Design the support under a cleaning robot's touch screen.
- Datum: deck top face, z 0; x 0 is the robot's middle, y 0 the screen's middle. All in mm.
- The screen sits in a plastic cover whose flat underside is at z 125.5. Four M5 screws come down through it at x ±116, y ±55.
- The screen's lead drops through the middle, in a 24 hole in the cover, and runs away below.
- Load: a person leaning on the screen, 200 N.
- The steel deck below is 2.5 thick; it has a 40 cable hole at x 160, y −40, and its other holes lie in front of y −66.
- Splashes possible. Quantity: 1,500 a year.

A bridge with two legs does it: the top carries the cover, and the open front and back let the lead run away. It is laser cut from 2.5 mm S235 and bent twice, then welded to the deck, which is the same steel and thickness, and coated with it.

The legs' middles are at x ±130, so the weld nuts for the screws at ±116 stay on flat metal beside the bends. The top is 132 mm deep, which leaves 11 mm outside the screws' middles. Its upper face is at 125.5, where the cover rests.

With 200 N in the middle of a 260 mm span, and a 30 mm hole for the lead taken off the width, the stress is 13,000 N·mm / (102 × 2.5²/6) = 122 MPa. S235 yields at 235. Weld nuts replace threads, because 2.5 mm gives M5 only three turns.

The part in FreeCAD (millimetres):

```python
"""Console, drawn in the robot's coordinates: the deck's top face is at z 852.5, the screen's middle at y 130."""

import FreeCAD as App
import Part
from FreeCAD import Vector

WALL = 4
SCREEN_Y = 130
SCREEN_FLOOR = 982
CAP_SCREWS = [(s * 116, SCREEN_Y + t * 55) for s in (-1, 1) for t in (-1, 1)]


def block(width, depth, bottom, top, radius):
    """A block centred on the screen, with its two top edges along y rounded."""
    box = Part.makeBox(width, depth, top - bottom, Vector(-width / 2, SCREEN_Y - depth / 2, bottom))
    edges = [e for e in box.Edges if abs(e.CenterOfMass.z - top) < 0.001 and abs(e.CenterOfMass.y - SCREEN_Y) < 0.001]
    return box.makeFillet(radius, edges)


def holes(z, depth, *sets):
    """Round holes through depth on each side of z: sets of (diameter, places)."""
    return [Part.makeCylinder(d / 2, 2 * depth, Vector(x, y, z - depth)) for d, spots in sets for x, y in spots]


NUT_HOLE = {4: 6, 5: 7, 6: 8}  # for the collars of DIN 929 weld nuts
TOP_Z = 850
SHEET_T = 2.5

z = SCREEN_FLOOR - WALL - SHEET_T / 2
outside = block(260 + SHEET_T, 132, TOP_Z + SHEET_T, z + SHEET_T / 2, 2 * SHEET_T)
inside = block(260 - SHEET_T, 142, TOP_Z - 5, z - SHEET_T / 2, SHEET_T)
console = outside.cut(inside)
console = console.cut(holes(z, 3, (NUT_HOLE[5], CAP_SCREWS), (30, [(0, SCREEN_Y)])))

result = console
Part.show(result)
```
